The front idler of a rubber track is carried by a sliding fork of two upright plates, 6 mm thick, 40 mm high where they slide and 37 mm apart. They are tied only by a 33 mm boss at the idler's axis and by a block whose front face is 306 mm behind it. Against a kerb the idler takes 2.2 kN sideways, and guides hold the fork from as far as 171 mm behind the axis. Design the piece, two to a fork, that stiffens the plates against this. The plates' upper and lower edges slide on the guides and must stay clear, and mud and water must be able to leave. That makes 160 a year.

Tied only at their ends, the plates bend one by one. Half the load over half of the 155 mm between boss and guide gives 85 N m on a 40 x 6 mm section, about 355 MPa, which is the yield of S355. Joined along their length they work as flanges of a box: 376 N m on about 10,100 mm³ is 37 MPa.

So each web is a plain strip, 37 mm wide to fill the gap and 240 mm long, welded along both edges. It carries mostly shear, so 3 mm is enough, and S355 matches the plates. The length covers the fork from 40 mm behind the boss to 10 mm ahead of the block; that last gap is left open as the drain. The strip is laser-cut and tumbled. It has no holes or bends, so it fits either way round.

The part in CadQuery (millimetres):

```python
"""Fork web."""

import cadquery as cq

GAP, PLATE = 50, 6
FORK_PLAY = 1
FORK_WEB_L = 240
FORK_WEB_T = 3
FORK_GAP = GAP - FORK_PLAY - 2 * PLATE

result = cq.Workplane("XY").box(FORK_GAP, FORK_WEB_L, FORK_WEB_T)
```
